- Body of a wall-mounted 400 V switch panel. It joins the wall, the door and everything inside.
- Datum: middle of the rear face; x toward the hinges, y forward, z up.
- Wall: four M10 or M12 anchors at x ±285, z ±450. The panel may weigh 80 kg, or 785 N.
- Ends: frames 697.6 wide and 292.6 deep are welded in. Plates 1.5 thick close them, and bring the height to 1000.
- Outer door, at y 295: M5 hinge screws at x 337, z ±390 and ±410; push-in buffers for 5 mm holes at x -341.5, z ±300. The lock's cam grips from behind at z 0 and reaches x -344.
- Equipment carriers 656 wide enter from the front.
- A 32 mm conduit runs up the rear wall at x 184. Ties 1.2 thick hold it at z -365 and -215. The rear must stay flat.
- Site cable ties: x 336, z ±255 and ±270.
- Indoors, 0 to 40 °C; 600 a year.

The wall, the door and the carriers all pull on this part, so rear, sides and front lips are one 1.2 mm steel sheet with four folds and no seam.

It is punched on a turret, because four tie bridges, two for the conduit and two for the site's cables, must be lanced and raised, which a laser can't do. They rise inward, so the rear stays flat, and leave 2.3 mm for a 1.2 mm tie.

The site's cables have bridges like the conduit's, 5 x 20 and raised 3.5 mm inward, because plain pairs of holes would miss this need. A tie from one hole of a pair to the other would run behind the sheet: it would stand about 1 mm proud of the rear, and couldn't be threaded once the panel hangs on its wall. At x 336 and z ±262.5 each bridge spans both heights of its pair, and leaves 10.3 mm to the side wall for the tie's end to come round.

The anchor slots are 20 x 14. The upper pair lie and the lower pair stand, so an M12 anchor may be 4 mm off sideways above and in height below. If the upper two M10 anchors carry everything, each bears 785 / 2 = 392 N, and 392 / (10 x 1.2) = 33 MPa, which is low for this steel.

The 20 mm lips leave a 660 mm opening for the 656 mm carriers. The lock's cam still overlaps its lip by 14 mm.

Outer cut edges are broken by 0.2 mm, since powder thins on a sharp edge. Coating follows the welding.

The part in FreeCAD (millimetres):

```python
"""Shell. Rear wall, sides and front lips in one sheet; the origin is the middle of the rear face."""

import FreeCAD as App
import Part
from FreeCAD import Vector

WIDTH = 700
HEIGHT = 1000
SHEET = 1.2  # shell, end frames and door stiffeners; each fold's inner radius is one thickness
PLATE = 1.5  # top plate and gland plates
SHELL_DEPTH, LIP = 295, 20
SHELL_HEIGHT = HEIGHT - 2 * PLATE
ANCHOR_SLOT, ANCHOR_PITCH = (20, 14), (570, 900)  # for M10 or M12 wall anchors
BRIDGE_X, BRIDGE_HEIGHTS = 184, (135, 285)  # the signal conduit is tied to these two lanced bridges
SITE_BRIDGE_X, SITE_BRIDGE_PITCH = 336, 525  # and the site's cables to two more
BRIDGE_LENGTH, BRIDGE_WIDTH, BRIDGE_RISE = 20, 5, 3.5
EDGE_BREAK = 0.2  # the outside's cut edges are brushed before the powder goes on
DOOR_WIDTH = 694
HINGE_INSET = 7
HINGE_PITCH = 800
HINGE_X = DOOR_WIDTH / 2 - HINGE_INSET
HINGE_SCREW_X = -3
HINGE_SCREW_PITCH = 20
BUFFER_X = -341.5
BUFFER_PITCH = 600
BUFFER_HOLE = 5
CLEARANCE = {3.5: 4, 4: 4.5, 4.2: 4.8, 5: 5.5, 6: 6.6, 8: 9, 10: 11}


def spaced(count, pitch, middle=0):
    return [middle + (k - (count - 1) / 2) * pitch for k in range(count)]


def rounded_box(inset, radius):
    """The shell's envelope, inset on its four sides, with the upright edges rounded."""
    box = Part.makeBox(WIDTH - 2 * inset, SHELL_DEPTH - 2 * inset, SHELL_HEIGHT,
                       Vector(inset - WIDTH / 2, inset, -SHELL_HEIGHT / 2))
    return box.makeFillet(radius, [e for e in box.Edges if e.BoundBox.ZLength > 1])


def slot(length, width):
    """A slot through the rear wall, long in x, about the origin."""
    r, s = width / 2, (length - width) / 2
    wire = Part.Wire([
        Part.LineSegment(Vector(-s, 0, -r), Vector(s, 0, -r)).toShape(),
        Part.Arc(Vector(s, 0, -r), Vector(s + r, 0, 0), Vector(s, 0, r)).toShape(),
        Part.LineSegment(Vector(s, 0, r), Vector(-s, 0, r)).toShape(),
        Part.Arc(Vector(-s, 0, r), Vector(-s - r, 0, 0), Vector(-s, 0, -r)).toShape(),
    ])
    return Part.Face(wire).extrude(Vector(0, SHEET, 0))


def hole(diameter, x, y, z):
    """A round hole through one sheet, from y towards the front."""
    return Part.makeCylinder(diameter / 2, SHEET, Vector(x, y, z), Vector(0, 1, 0))


half = WIDTH / 2
arch = [(0, -BRIDGE_LENGTH / 2), (BRIDGE_RISE, BRIDGE_RISE - BRIDGE_LENGTH / 2), (BRIDGE_RISE, BRIDGE_LENGTH / 2 - BRIDGE_RISE), (0, BRIDGE_LENGTH / 2)]

# folded sheet, open between the lips
shell = rounded_box(0, 2 * SHEET).cut(rounded_box(SHEET, SHEET))
shell = shell.cut(Part.makeBox(WIDTH - 2 * LIP, 4 * SHEET, SHELL_HEIGHT + 2,
                               Vector(LIP - half, SHELL_DEPTH - 2 * SHEET, -SHELL_HEIGHT / 2 - 1)))
rims = [e for e in shell.Edges
        if abs(abs(e.CenterOfMass.z) - SHELL_HEIGHT / 2) < 1e-4
        or abs(abs(e.CenterOfMass.x) - (half - LIP)) < 1e-4]
shell = shell.makeChamfer(EDGE_BREAK, rims)

# wall anchors
holes = []
for side, angle in ((1, 0), (-1, 90)):
    for x in spaced(2, ANCHOR_PITCH[0]):
        anchor = slot(*ANCHOR_SLOT)
        anchor.rotate(Vector(0, 0, 0), Vector(0, 1, 0), angle)
        anchor.translate(Vector(x, 0, side * ANCHOR_PITCH[1] / 2))
        holes.append(anchor)
shell = shell.cut(holes)
hole_edges = [e for e in shell.Edges
              if e.Length < 50 and min(abs(e.CenterOfMass.y), abs(e.CenterOfMass.y - SHEET)) < 1e-4]
shell = shell.makeChamfer(EDGE_BREAK, hole_edges)

# lanced bridges, raised inward so that no tie runs behind the rear wall
places = [(BRIDGE_X, h - HEIGHT / 2) for h in BRIDGE_HEIGHTS]
places += [(SITE_BRIDGE_X, z) for z in spaced(2, SITE_BRIDGE_PITCH)]
openings, bridges = [], []
for across, middle in places:
    x = across - BRIDGE_WIDTH / 2
    openings.append(Part.makeBox(BRIDGE_WIDTH, SHEET, BRIDGE_LENGTH, Vector(x, 0, middle - BRIDGE_LENGTH / 2)))
    points = [Vector(x, y, middle + z) for y, z in arch + [(y + SHEET, z) for y, z in arch[::-1]]]
    bridges.append(Part.Face(Part.makePolygon(points + points[:1])).extrude(Vector(BRIDGE_WIDTH, 0, 0)))
shell = shell.cut(openings).fuse(bridges).removeSplitter()

# door buffers and hinge screws
front = SHELL_DEPTH - SHEET
holes = [hole(BUFFER_HOLE, BUFFER_X, front, z) for z in spaced(2, BUFFER_PITCH)]
for hinge in spaced(2, HINGE_PITCH):
    for z in spaced(2, HINGE_SCREW_PITCH, hinge):
        holes.append(hole(CLEARANCE[5], HINGE_X + HINGE_SCREW_X, front, z))

result = shell.cut(holes)
Part.show(result)
```
